This is the main plate of a steered front leg, with the driven wheel on its outer face. Datum: y from the steering axis, z from the ground.

- Gearbox, axis at z 436: pilot 220 mm, eight M12 on a 265 mm circle, the first at 22.5 degrees. Peak torque is 4,200 N m.
- Side cheeks stand at y ±120 from z 643 upward, and run on as ribs down the plate's back to z 500. A cover plate closes the top, with its underside at z 1,045.
- Inverter on the back: M6 at y ±81, z 716 and 848.
- Motor cover on the back: M6 at y ±108, z 536, and y ±76, z 314.
- A 127 mm fan behind the plate, tilted so that its upper edge reaches 13 mm into the plate's thickness, and cables from the kingpin in front of it, need a way through above z 903.

The wheel carries 15 kN, in line with the tyre's middle, 148 mm out from the plate's outer face, with 10.5 kN sideways at the ground. Mud and stones hit it. Sixty a year.

The side force works on a long lever: 10.5 kN at the ground gives 6.8 kN m at z 643, where the cheeks shrink to ribs. The wheel's 15 kN, 160 mm out from the plate's middle, adds 2.4, which makes 9.2 kN m. So I use 25 mm S355, and carry the plate right up to the top cover, where it keeps the leg's crown square. I expect about 240 MPa at the worst place, just under z 643, where the plate and its two ribs, 20 mm thick and 36 deep, have a section modulus of 38,200 mm³. S355 of this thickness yields at 345 MPa. This is still to be tested.

Between the cheeks it is 240 mm wide. Below them it widens to 334 for the gearbox and then tapers, with 12 mm corners, since nothing needs the lower corners.

The outline is laser-cut, but the 220 mm pilot is milled, because it centres the wheel drive. The M12 threads run through the full 25 mm. At peak torque each of the eight screws sees 4,200 / (8 × 0.1325) = 4.0 kN sideways, which the clamped joint holds by friction.

The fan's edge, its air and the cables share one window of 150 by 112, with 12 mm corners, that leaves 45 mm of plate on each side.

The model, in CadQuery:

```python
"""Leg plate."""

import math
import cadquery as cq

AXLE = 436
PLATE = 10
LEG_X, LEG_THICK, LEG_HALF, LEG_TOP, CHEEK_FOOT = -148, 25, 120, 1055, 643
OCTAGON = [(148, CHEEK_FOOT), (167, 575), (167, 413), (95, 285)]
LEG_WINDOW = (150, 112, 12)              # the plate runs up to the leg's top and keeps the crown square under the wheel's pull; fan and cables pass this window: width, height, corner
SOLE = [(100, 975), (LEG_X, 885)]        # the housing's sloping underside
GEAR_PILOT = 220
GEAR_PCD = 265
INVERTER_Z = 782
COWL_SCREWS = [(y, z) for y in (-1, 1) for y, z in ((y * 108, 100), (y * 76, -122))]
EAR = 22
UNITS = {"Traction inverter": (110, 190, 42, 6)}


def polar(r, degrees, about=(0, 0)):
    return (about[0] + r * math.cos(math.radians(degrees)), about[1] + r * math.sin(math.radians(degrees)))


def circle_of(count, d, start=0):
    return [polar(d / 2, start + 360 * k / count) for k in range(count)]


def both_halves(half):
    """A symmetric outline from its right half."""
    return half + [(-y, z) for y, z in half[::-1]]


GEAR_SCREWS = circle_of(8, GEAR_PCD, 22.5)
LEG_SILL = SOLE[1][1] + 18


def feet(name, height):
    """Where a unit's four screws stand."""
    long, wide, _, _ = UNITS[name]
    return [(y * (wide / 2 - 14), height + z * (long + EAR) / 2) for z in (-1, 1) for y in (-1, 1)]


plate = (
    cq.Workplane("YZ")
    .polyline(both_halves([(LEG_HALF, LEG_TOP - PLATE), (LEG_HALF, CHEEK_FOOT), *OCTAGON]))
    .close()
    .extrude(LEG_THICK / 2, both=True)
    .edges("|X")
    .filter(lambda e: e.Center().z < CHEEK_FOOT - 1)
    .fillet(12)
)

window = (
    cq.Workplane("YZ", origin=(0, 0, LEG_SILL + LEG_WINDOW[1] / 2))
    .rect(LEG_WINDOW[0], LEG_WINDOW[1])
    .extrude(LEG_THICK, both=True)
    .edges("|X")
    .fillet(LEG_WINDOW[2])
)

holes = (
    cq.Workplane("YZ")
    .pushPoints([(0, AXLE)])
    .circle(GEAR_PILOT / 2)
    .pushPoints([(y, AXLE + z) for y, z in GEAR_SCREWS])
    .circle(12 / 2)
    .pushPoints(feet("Traction inverter", INVERTER_Z))
    .circle(6 / 2)
    .pushPoints([(y, AXLE + z) for y, z in COWL_SCREWS])
    .circle(6 / 2)
    .extrude(LEG_THICK, both=True)
)

result = plate.cut(window).cut(holes)
```
